- This part closes the back of a submersible pump and guides the mains cord into it.
- Datum: centre of the housing's rear face, which is 55 x 75 mm with corners of 7.5 mm radius. A lip of 52.7 x 72.7 mm with corners of 6.4 mm radius stands 4.5 mm out from it, and narrows toward its end with 0.6° of draft a side. The housing is ABS V0.
- Epoxy fills the housing to 2.5 mm behind that face. It seals the 230 V parts, and a clamp cast in it takes the cord's pull.
- Cord: 6.6 mm across, entering 17 mm right of centre and 24 mm below it, seen from behind. Its bought rubber grommet snaps into a 9.6 mm hole in a 2 mm wall.
- The grommet has to set the cord's place while the resin is still liquid.
- Handling loads only. It stands in water-based cleaner with oil and grit, up to 35 °C.
- 20,000 a year.

The resin does the sealing and holds the cord, so the lid is only a cover and a guide. I mould it in ABS V0, the housing's own material, so that one adhesive suits both sides of the joint. It is bonded on before the resin gels, with the grommet already holding the cord in position.

The rim fits over the housing's lip with 0.05 mm a side for adhesive. Its pocket is 4.7 mm deep against a 4.5 mm lip, so the rim meets the housing's rear face before the lip bottoms. That leaves about 1.1 mm of rim outside the lip, flush with the housing at the joint.

The back wall is 2 mm thick because the grommet is made for that. A 2.5 mm outside radius keeps the corner at about 2 mm too. The rim is drafted and the cord's hole lies along the mould's pull, so a plain two-plate mould makes the lid without slides.

The model, in build123d:

```python
"""Rear lid, in the pump's axes: z runs forward into the pump, y is up, and x is to the left seen from behind.

The brief's datum, the centre of the housing's rear face, is at (0, 10, -49.5).
"""

from functools import cache
from math import radians, tan
from build123d import *

DRAFT = 0.6
LEAN = tan(radians(DRAFT))
PUMP_W, PUMP_TOP, PUMP_BOTTOM, PUMP_R, CASE = 54, 47, -27, 7, 2.4
BACK_Z = -49.5
LID_Z = -57
LID_T = 2
SPIGOT_Z, SPIGOT_T = -54, 1.25  # the housing's lip inside the lid
CORD_AT = (-17, -14)
CORD_HOLE_D = 9.6


def case(inset, z0, z1, taper=DRAFT):
    """The pump's outline, inset at z0 and drawn in by taper toward z1."""
    with BuildPart() as body:
        for z, less in ((z0, inset), (z1, inset + abs(z1 - z0) * tan(radians(taper)))):
            with BuildSketch(Plane.XY.offset(z)), Locations((0, (PUMP_TOP + PUMP_BOTTOM) / 2)):
                RectangleRounded(PUMP_W - 2 * less, PUMP_TOP - PUMP_BOTTOM - 2 * less, PUMP_R - less)
        loft(ruled=True)
    return body.part


@cache
def make_rear_lid():
    wide = BACK_Z * LEAN
    with BuildPart() as lid:
        add(case(wide, BACK_Z, LID_Z, 1))
        fillet(lid.edges().group_by(Axis.Z)[0], 2.5)
        add(case(wide + CASE - SPIGOT_T - 0.05, BACK_Z, SPIGOT_Z - 0.2), mode=Mode.SUBTRACT)  # takes the housing's lip
        add(case(wide + CASE, BACK_Z, LID_Z + LID_T, 1), mode=Mode.SUBTRACT)
        with Locations((*CORD_AT, LID_Z)):
            Cylinder(CORD_HOLE_D / 2, 5, mode=Mode.SUBTRACT)
    return lid.part


result = make_rear_lid()
```
